- Cross shaft on which the sliding feet of a toy scissor lift run.
- Datum: the shaft's middle. Two rails guide it in 2.4 mm slots, centred 21 mm either side and 2 mm thick. Links and spacers with 2.15 mm holes turn on it.
- Push-on collars 3 mm long, whose 1.9 mm bores grip it, locate everything. They may need to sit anywhere along it, and the outermost start 22.6 mm from the middle.
- Load: up to 27 N at the middle, held at the rails, when a child presses hard against the end stop.
- Overall width limit of the lift: 75 mm.
- Wet hands, spilt water, and fingers on the exposed ends.
- 100,000 a year.

The holes and slots call for 2 mm. At that size 27 N over a 42 mm span gives 284 N·mm and about 360 MPa, so a wooden or plastic rod is out. Cold-drawn C45 carries it as drawn, without heat treatment, and bends about 0.25 mm.

The collars may sit anywhere, so the shaft stays plain, with no grooves or shoulders. That makes it a length of wire. A header cuts it off and points both ends in one run, much faster than turning. Tumbling takes off the burrs for the child's fingers, and nickel plating keeps off rust.

The 0.3 mm chamfers at the ends lead it into the collars' tight bores. It is 52 mm long: the outermost collars end 25.6 mm from the middle, so it fills them, and only 0.4 mm stands out beyond each. The width limit would allow 65 mm, but then 6.9 mm would stand out. A bare 2 mm steel end that stands out so far can pierce a child who falls on it, and tumbling doesn't cure that.

CAD program (CadQuery, mm):

```python
"""Shaft."""

import cadquery as cq

SHAFT_D, SHAFT_L = 2, 52  # fills the outermost collars and ends just beyond them, so that no bare end can pierce a child
LEAD_IN = 0.3

shaft = (
    cq.Workplane("XY")
    .circle(SHAFT_D / 2)
    .extrude(SHAFT_L / 2, both=True)
    .faces("<Z or >Z")
    .edges()
    .chamfer(LEAD_IN)
)

result = shaft
```
